- Post that holds a side cover off the frame of a tracked robot, inside the loop of the moving track.
- Frame's outer face to cover's inner face: 28 mm.
- An M2.5 screw comes from each end and reaches in by 5 mm at the frame, 6.6 mm at the cover.
- The track has a row of guide lugs 4 mm wide, centred 17 mm from the frame. At the tightest post their tips pass 3.2 mm from the post's axis. The rest of the track stays 5.2 mm away.
- Load: knocks on the cover; none from the drive.
- Dust and rubber crumbs collect here.
- 900 a year.

A turned 6061 post is enough for a cover that carries no drive load. At 900 a year it suits bar work on a lathe, with both end faces cut square to the 28 mm length.

I choose 6 mm diameter for a firm seat round the M2.5 thread. A plain 6 mm post would leave the guide lugs only 0.2 mm, too little for a rubber track that can sag. A neck of 4.6 mm opens this to 0.9 mm. It is 6 mm wide for lugs of 4 mm, so the track can wander by 1 mm each way.

The core hole is 2.05 mm and runs right through, which leaves a wall of about 1.3 mm at the neck. The threads are 7.5 mm deep at both ends. They hold either screw, but the neck lies off the middle, so the post must go in the right way round.

The model, in OpenSCAD:

```openscad
// Cover spacer.

$fn = 96;

PITCH = 0.45;  // M2.5
LEAD = 0.3;  // lead-in chamfer
TRACK_Y = 65;
FRAME_Y = 43;
FRAME_T = 5;
FRAME_OUT = FRAME_Y + FRAME_T;
COVER_Y = 76;
SPACER_D = 6;
SPACER_NECK = [4.6, 6];  // the track's guide lugs pass over the neck

SPACER_L = COVER_Y - FRAME_OUT;
NECK_ENDS = [for (s = [-1, 1]) TRACK_Y - FRAME_OUT + s * SPACER_NECK[1] / 2];

eps = 0.01;

// A bore that is drilled through and tapped from both ends.
module tapped_ends(m, depth, length) {
    translate([0, 0, -eps])
        cylinder(d = m - PITCH, h = length + 2 * eps);
    translate([0, 0, -eps])
        cylinder(d = m, h = depth + eps);
    translate([0, 0, length - depth])
        cylinder(d = m, h = depth + eps);
}

module spacer() {
    r = SPACER_D / 2;
    neck_r = SPACER_NECK[0] / 2;

    difference() {
        rotate_extrude()
            polygon([
                [0, 0],
                [r - LEAD, 0],
                [r, LEAD],
                [r, NECK_ENDS[0]],
                [neck_r, NECK_ENDS[0]],
                [neck_r, NECK_ENDS[1]],
                [r, NECK_ENDS[1]],
                [r, SPACER_L - LEAD],
                [r - LEAD, SPACER_L],
                [0, SPACER_L]
            ]);
        tapped_ends(2.5, 7.5, SPACER_L);
    }
}

spacer();
```
